Two parallel beams carry the sliding top of an X-ray table, and each rolls on rollers that enter it from the inner side. A braked top that someone pushes can pull a beam off its rollers with up to 200 N, so the beams have to be joined at the front and at the rear. Their inner faces are 1,030 mm apart and each is 80 mm wide. In every end are M6 threads 25 and 71 mm from the inner face, 8 mm above the underside. An 8 mm steel end plate with clearance holes lies on every beam end, under the same screws. There's 40 mm of depth in front of the beam ends, and two 4 mm brake leads have to run along here too.

Strength doesn't decide anything: 200 N on the weakest section, (25 - 6.6) x 12 = 221 mm², is about 1 MPa. What counts is that the beams keep their distance and stay square to each other.

A straight flat bar sees to the distance. It's 1,190 mm long, flush with the beams' outer faces, and takes two M6 screws at each end, 46 mm apart. One screw would only be a pivot; two also brace the beams against tipping about their own length. The bars don't keep the beams square, though. Seen from above they're only 12 mm thick, and if one beam runs ahead of the other, both bars together resist with at most 24 x 70,000 x 3,600 / 1,030³ = 5.5 N per mm. The top does that job: its edge rails take the rollers on both beams' ends with 0.3 mm of end play.

The section is 25 x 12 mm, standing on edge. The 12 mm top edge is just wide enough to carry both brake leads side by side, so they need no channel of their own. The holes lie 8 mm from the lower edge, which puts the bar flush with the beams' underside.

It's 6061 flat stock, sawn and drilled in a jig. Front and rear bars are identical.

CAD program (FreeCAD, mm):

```python
"""Cross tie. One in front and one behind close the cross beams to a frame, which cannot spread off its rollers. As fitted, x points up, z runs along the bar, and y = 0 is the face toward the beams."""

import FreeCAD as App
import Part
from FreeCAD import Vector

BACK = Vector(0, 1, 0)
BOTH = (1, -1)
CLEAR = {3: 3.4, 4: 4.5, 5: 5.5, 6: 6.6, 8: 9, 10: 11}
FRAME_ROLLER = (40, 16, 2, 16, 24)
CROSS_X = 515
CROSS_W = 80
CROSS_H = 110
CROSS_GROOVE = FRAME_ROLLER[1] + 1
CROSS_HOLES = [(CROSS_GROOVE + 8, 8), (9, CROSS_H - 9), (CROSS_W - 9, 8), (CROSS_W - 9, CROSS_H - 9)]
CROSS_TIE = (25, 12)


def bar(width, height, length):
    """Flat stock along z, standing on y = 0."""
    return Part.makeBox(width, height, length, Vector(-width / 2, 0, -length / 2))


part = bar(*CROSS_TIE, 2 * (CROSS_X + CROSS_W))
places = [Vector(CROSS_HOLES[0][1] - CROSS_TIE[0] / 2, 0, side * (CROSS_X + x)) for side in BOTH for x, _ in CROSS_HOLES[::2]]
part = part.cut([Part.makeCylinder(CLEAR[6] / 2, CROSS_TIE[1], place, BACK) for place in places])

result = part
Part.show(result)
```
